Rebound damping in this shock absorber is trimmed by a pin that narrows a 3 mm orifice. Take the orifice's lower edge as datum. Below it, the shaft's bore is 7 mm wide down to 14 mm, then tapers to 6 mm at 15.5 mm and stays so to 28 mm. Oil comes in through cross holes between 10.4 and 13 mm. A 4.5 mm rod pushes the pin from below; with the orifice shut, the rod's end is at 22.5 mm, and it backs off by 2.25 mm in 27 clicks. Above the orifice's 2 mm length is a 4 mm passage. Oil at up to 5 MPa must not leak down past the pin, and its pressure, 1.03 MPa from the gas charge when the damper is at rest, is what brings the pin back. We need 1,200 a year, with catalogue seals.

The tip must close the orifice fully and open it evenly over 27 small steps. I give it a cone that falls from 4 to 1 mm over 6 mm. It meets the 3 mm edge 22.5 mm from the foot, and each click of 0.083 mm changes its diameter there by 0.04 mm.

Below the cone a 4 mm shank leaves room for oil from the cross holes. The 5.95 mm stem guides the pin in the 6 mm bore and stops short of those holes even when shut. Its groove, 4 mm from the foot, holds an O-ring of 1.5 mm cord that stays in the 6 mm bore throughout.

The clicks are set at rest, when the oil has only its 1.03 MPa. That still presses the pin on its rod with 1.03 × 28 = 29 N, against an O-ring friction that I put at 5 N, or 15 N after a long stand, so no return spring is needed. Stainless steel 420, turned, resists wear at the edge.

The part in OpenSCAD (millimetres):

```openscad
// Needle: the pin, with its foot at z = 0 and its tip up. Shut, it has the orifice's lower edge at z = 22.5.

$fn = 96;

CORD_W = 2.2;
STEM_BORE = 6;
STEM_D = 5.95;
STEM_ROOT = 3.5;
NEEDLE_L = 26.5;
NEEDLE_SEAT = 22.5;
NEEDLE_SEAL_Z = 4;
NEEDLE = [[STEM_D - 0.6, 0], [STEM_D, 0.3], [STEM_D, 7.5], [4, 8.5], [4, NEEDLE_SEAT - 2],
          [1, NEEDLE_L]];

// Revolves an outline of [diameter, z] points about z.
module turned(outline) {
    points = concat(
        [[0, outline[0][1]]],
        [for (p = outline) [p[0] / 2, p[1]]],
        [[0, outline[len(outline) - 1][1]]]
    );
    rotate_extrude()
        polygon(points);
}

// A ring groove centred on z.
module groove(inner, outer, z, width) {
    translate([0, 0, z])
        linear_extrude(height = width, center = true)
            difference() {
                circle(d = outer);
                circle(d = inner);
            }
}

difference() {
    turned(NEEDLE);
    groove(STEM_ROOT, STEM_BORE, NEEDLE_SEAL_Z, CORD_W);
}
```
